- Middle gear in the pad drive of a window cleaning robot. It turns on a fixed steel pin of 5 mm.
- Datum: the boss that it rests on. A ceiling lies 13.1 mm above.
- It drives a gear of 44 teeth, module 1, shift -0.3, at 28 mm between centres; that gear's teeth lie from 0 to 7.4 mm.
- It is driven by a pinion of 12 teeth, module 0.8, shift +0.3, at 22.4 mm; its teeth lie from 7.8 to 13.1 mm. A wider rim, 20.4 mm across, begins on the same axis at 13.1 mm.
- All teeth are straight, with a pressure angle of 20°.
- The driven gear needs 1.5 N m in normal work and 2.44 N m at the motor's limit, at 17 rpm.
- Greased, in a closed housing. Two per robot, 100,000 a year.

At the limit the small teeth carry 2.44 N m / 22 mm = 111 N. With a form factor of about 0.33 that is 111 / (7.4 x 1 x 0.33) = 45 MPa at the root, too near the strength of acetal for my liking. So the gear is glass-filled nylon, and the roots are rounded with 0.45 of the module.

The centre distances fix 12 teeth below and 44 above. The pinion is 8 mm wide, which lifts the large wheel 0.6 mm clear of the driven gear. The wheel is 4.5 mm wide and ends 0.6 mm under the rim above it. It is hollowed to a 2 mm web, so that the plastic stays even.

A hub carries the end play of 0.3 mm under the ceiling, and the bore has 0.2 mm of play on the pin. With straight teeth, the pinion comes out of one mould half and the wheel out of the other.

CAD program (build123d, mm):

```python
"""Cluster gear. The boss that it rests on is at z = 22.2 (LOW_Z), and the pinion is below."""

import math
from build123d import *

DRAFT = 1  # on the hub and in the hollow of the wheel; teeth and bore have none
FIRST_M, LAST_M, PINION_N, GEAR_N, SHIFT, BACKLASH = 0.8, 1, 12, 44, 0.3, 0.07
ROOT_R = 0.45  # the radius at the roots of the moulded teeth, in modules
LOW_Z = 22.2
MID_Z = 30.2
HIGH_Z = 35.3
LEVEL_GAP, END_PLAY = 0.6, 0.3  # between gears that pass over each other, and of a gear on its pin
SLOW_PIN = 5
PIN_PLAY = 0.2
COVER_LOW = 35.3


def taper(height, draft=DRAFT):
    return abs(height) * math.tan(math.radians(draft))


def studs(places, d, z0, z1, draft=DRAFT, on=Plane.XY):
    """Round bosses, or the pins of holes: d across at z0, narrowing toward z1."""
    solids = []
    for x, y, *_ in map(tuple, places):
        foot = Plane(on.from_local_coords((x, y, z0)), z_dir=on.z_dir * (1 if z1 > z0 else -1))
        height = abs(z1 - z0)
        solids.append(Solid.make_cone(d / 2, d / 2 - taper(height, draft), height, foot) if draft else Solid.make_cylinder(d / 2, height, foot))
    return solids


def polar(r, angle):
    return Vector(r, 0).rotate(Axis.Z, angle)


def teeth(module, count, shift=0.0, root_r=ROOT_R):
    """An involute gear of 20 degrees with rounded roots, and a tooth on +X."""
    pressure = math.radians(20)
    pitch = module * count / 2
    base, tip, root = pitch * math.cos(pressure), pitch + module * (1 + shift), pitch - module * (1.25 - shift)
    half = (module * (math.pi / 2 + 2 * shift * math.tan(pressure)) - BACKLASH) / (2 * pitch)

    def flank(r):
        roll = math.acos(min(base / r, 1))
        return math.degrees(half + math.tan(pressure) - pressure - math.tan(roll) + roll)

    rounding = root_r * module
    centre = root + rounding
    blend = math.hypot(base, math.sqrt(centre**2 - base**2) - rounding) if centre > base else math.sqrt(centre**2 - rounding**2)  # where the rounding meets the flank
    foot = flank(centre) + math.degrees(rounding / centre)
    start, step, edges = max(base, blend), 360 / count, []
    radii = (start, (start + tip) / 2, tip)
    for k in range(count):
        for s in (-1, 1):
            face = [polar(r, k * step + s * flank(r)) for r in radii]
            low = polar(blend, k * step + s * flank(blend))
            edges.append(Edge.make_three_point_arc(*face))
            edges += [Edge.make_line(low, face[0])] if blend < base else []
            edges += [Edge.make_tangent_arc(polar(root, k * step + s * foot), polar(1, k * step + s * (foot - 90)), low)] if rounding else []
        edges.append(Edge.make_line(*(polar(tip, k * step + s * flank(tip)) for s in (-1, 1))))
        edges.append(Edge.make_line(polar(root, k * step + foot), polar(root, (k + 1) * step - foot)))
    return Face(Wire(edges))


centre, top = [(0, 0)], HIGH_Z - LEVEL_GAP
with BuildPart() as gear:
    extrude(Pos(0, 0, LOW_Z) * teeth(LAST_M, PINION_N, SHIFT), MID_Z - LOW_Z)
    extrude(Pos(0, 0, MID_Z) * teeth(FIRST_M, GEAR_N, -SHIFT), top - MID_Z)
    add(studs(centre, FIRST_M * GEAR_N - 7, top + 1, MID_Z + 2), mode=Mode.SUBTRACT)
    add(studs(centre, SLOW_PIN + 4.2, MID_Z + 1, COVER_LOW - END_PLAY))
    add(studs(centre, SLOW_PIN + PIN_PLAY, LOW_Z - 1, COVER_LOW, 0), mode=Mode.SUBTRACT)

result = gear.part
```
